Two loose dowels carry the jaws of a small gripper, and something has to stop them sliding out of their holes. That is this part's whole job. It comes off whenever the jaws are serviced.

It lies in a round recess in an aluminium body, 20.6 mm across and 1.1 mm deep. Taking the recess's centre as datum, the dowel holes are 4.07 mm across, 6.5 mm to either side and 3 mm back. The dowels end 0.7 mm below the recess floor and carry no load along their length beyond their own weight and shaking.

A single M3 × 5 countersunk screw at the centre holds the part. Its 90° head is 6 mm across and 1.7 mm high, and must not stand out. The part itself may rise up to 2 mm above the body. Oil mist, up to 70 °C, 500 a year.

The load is almost nothing, so the screw's head sets the thickness. At 1.8 mm the disc takes the whole 1.7 mm head, which ends 0.1 mm below the top. The disc then stands 0.7 mm above the body, well inside the 2 mm allowed.

A diameter of 20.4 mm drops into the recess with 0.2 mm of play. The dowel holes reach 9.2 mm from the centre, so the disc covers them fully whichever way it is turned.

It is turned from aluminium bar, parted off, faced on the back and anodised red. Being round with one central hole, it needs no milling.

The hole is 3.4 mm with a 90° countersink opening to 6.6 mm. A 0.75 mm chamfer runs round the top edge. It starts about level with the body's face, so no square edge stands out to catch.

The part in build123d (millimetres):

```python
"""Cover disc."""

from build123d import *

COVER_D, COVER_T, COVER_CHAMFER = 20.4, 1.8, 0.75
COVER_HOLE_D, COVER_SINK_D = 3.4, 6.6

with BuildPart() as cover:
    Cylinder(COVER_D / 2, COVER_T, align=(Align.CENTER, Align.CENTER, Align.MIN))
    chamfer(cover.edges().sort_by(Axis.Z)[-1], COVER_CHAMFER)
    with Locations((0, 0, COVER_T)):
        CounterSinkHole(COVER_HOLE_D / 2, COVER_SINK_D / 2, counter_sink_angle=90)

result = cover.part
```
